- A rung of a ladder-shaped machine bed: it keeps two long beams parallel between the bed's ends.
- The beams are 160 high, and their facing walls are 460 apart. Heights here are from the beams' underside.
- Each rung stands in line with a pair of feet, which take the vertical load, at most 12 kN a foot. The rails load the beams 40 outward of the facing walls, but the feet stand on screws 128 outward of them.
- At one of the four places, cables cross from beam to beam through lined holes centred at 80. The lining's rim is 55 across, and the rung must enclose it.
- At another, a travelling guard passes above at 153; nothing may reach that high.
- Joined by welding. Indoor use, with dust and spatter.
- 24 needed yearly.

Since the feet carry the weight, this rung has to hold spacing, resist racking and keep the beams from rolling inward, as the feet's screws stand 88 mm outboard of the rails. A hollow section does that and can also be the cable duct, so one part serves all four places.

I choose S235 square tube, 80 × 80 × 5. The rolling bends it with at most 12 kN × 88 mm = 1.06 kN m; on its section modulus of 33 cm³ that is 32 MPa, far below the yield of 235. Its inside of 70 takes the 55 mm rim with 7.5 mm to spare on each side. Centred at 80, it ends at 120, which is 33 mm under the passing guard. It also leaves 40 mm of beam wall above and below, so a fillet weld can run all the way round.

It is sawn square to 460. A 6 mm vent in the underside lets air escape where both ends are welded shut.

CAD program (FreeCAD, mm):

```python
"""Cross tube, lengthwise along x. The origin is its middle, 80 above the beams' underside; +z is up."""

import FreeCAD as App
import Part
from FreeCAD import Vector

BED_W = 660
BEAM_W = 100
TROUGH = BED_W - 2 * BEAM_W
CROSS_W, CROSS_WALL, CROSS_R, VENT_D = 80, 5, 8, 6


def rounded_bar(w, h, r):
    """A bar across the trough, centred on the origin, with its long edges rounded."""
    bar = Part.makeBox(TROUGH, w, h, Vector(-TROUGH / 2, -w / 2, -h / 2))
    long_edges = [e for e in bar.Edges if e.BoundBox.XLength > TROUGH / 2]
    return bar.makeFillet(r, long_edges)


def cross_member(w, h, wall, r):
    tube = rounded_bar(w, h, r).cut(rounded_bar(w - 2 * wall, h - 2 * wall, r - wall))
    vent = Part.makeCylinder(VENT_D / 2, wall + 1, Vector(0, 0, -h / 2))  # vent for welding
    return tube.cut(vent)


def make_cross_tube():
    return cross_member(CROSS_W, CROSS_W, CROSS_WALL, CROSS_R)


result = make_cross_tube()
Part.show(result)
```
